- Keeps loose leads and stray light off a rotating glass code circle and its two read heads.
- Datum: the circle's axis; heights from the bearing face of the housing.
- Glass: 79 mm in diameter, at 7 to 10 mm.
- Read heads: above and below the axis, 27 mm wide, out to 44.3 mm from it. Their connectors reach 19.5 mm high.
- Two bosses with M2 threads, level with the axis, 44 mm to each side; tops at 21 mm.
- The recess round it has a radius of 47.3 mm, and is cut flat 45.9 mm above the axis. Leads 1.8 mm thick must get past the edge.
- Four screw bosses, 7.6 mm in diameter, stand in the recess and reach up past the plate: two 44.5 mm above the axis and 18 mm to each side, two 31 mm below it and 32.5 mm to each side.
- A circuit board lies at 25 mm, overlapping the lower part.
- No load; dry, −20 to +50 °C.
- 2,000 a year.

The bosses already stand 1.5 mm above the tallest connector, so a flat plate on them clears everything. It is 0.8 mm stainless steel 304, stiff enough across the 88 mm between the screws. That leaves 3.2 mm under the circuit board.

The outline is a disc of R 40, just beyond the glass at R 39.5. A strip 24 mm wide reaches 44 mm up and down, over all but the outer corners of the read heads. Two tabs, 10 mm wide, run out to R 46.8 and carry the 2.4 mm screw holes. Between tabs and strip, a gap of about 7 mm to the recess wall lets the leads round the edge. It narrows to 4.2 mm at the upper screw bosses, with 2.6 mm left between them and the strip's corners, and to 1.1 mm at the lower bosses, so the leads go round between the tabs and these bosses.

Laser cutting needs no tool for this shape. The plate is tumbled so that no burr cuts a lead, and blackened so that it doesn't reflect the lamps.

CAD program (FreeCAD, mm):

```python
"""Circle shield. The origin lies on the circle's axis, in the face that rests on the bosses, 21 mm above the bearing face; z points away from that face, and y up."""

import FreeCAD as App
import Part
from FreeCAD import Vector

TILT_Z = 225  # height of the circle's axis in the whole instrument; it cancels out below
CLEAR = {2: 2.4, 2.5: 2.9, 3: 3.4, 4: 4.5, 5: 5.5}  # ISO 273 medium
SHIELD_SCREWS = [(s * 44, TILT_Z) for s in (1, -1)]


def rectangle(x0, y0, x1, y1, height, r=0):
    plate = Part.makeBox(x1 - x0, y1 - y0, height, Vector(x0, y0, 0))
    if r:
        plate = plate.makeFillet(r, [e for e in plate.Edges if e.BoundBox.ZLength > height / 2])
    return plate


CAP_T = 0.8


def circle_shield():
    # the cylinder's seam is turned to +y, clear of the arms' ends
    arms = Part.makeCylinder(46.8, CAP_T).rotated(Vector(0, 0, 0), Vector(0, 0, 1), 90)
    arms = arms.common(rectangle(-55, -5, 55, 5, CAP_T))
    disc = Part.makeCylinder(40, CAP_T)
    tabs = rectangle(-12, -44, 12, 44, CAP_T, 2)  # it covers both read heads
    shield = disc.multiFuse([arms, tabs]).removeSplitter()
    holes = [Part.makeCylinder(CLEAR[2] / 2, CAP_T + 2, Vector(y, z - TILT_Z, -1)) for y, z in SHIELD_SCREWS]
    return shield.cut(holes)


result = circle_shield()
Part.show(result)
```
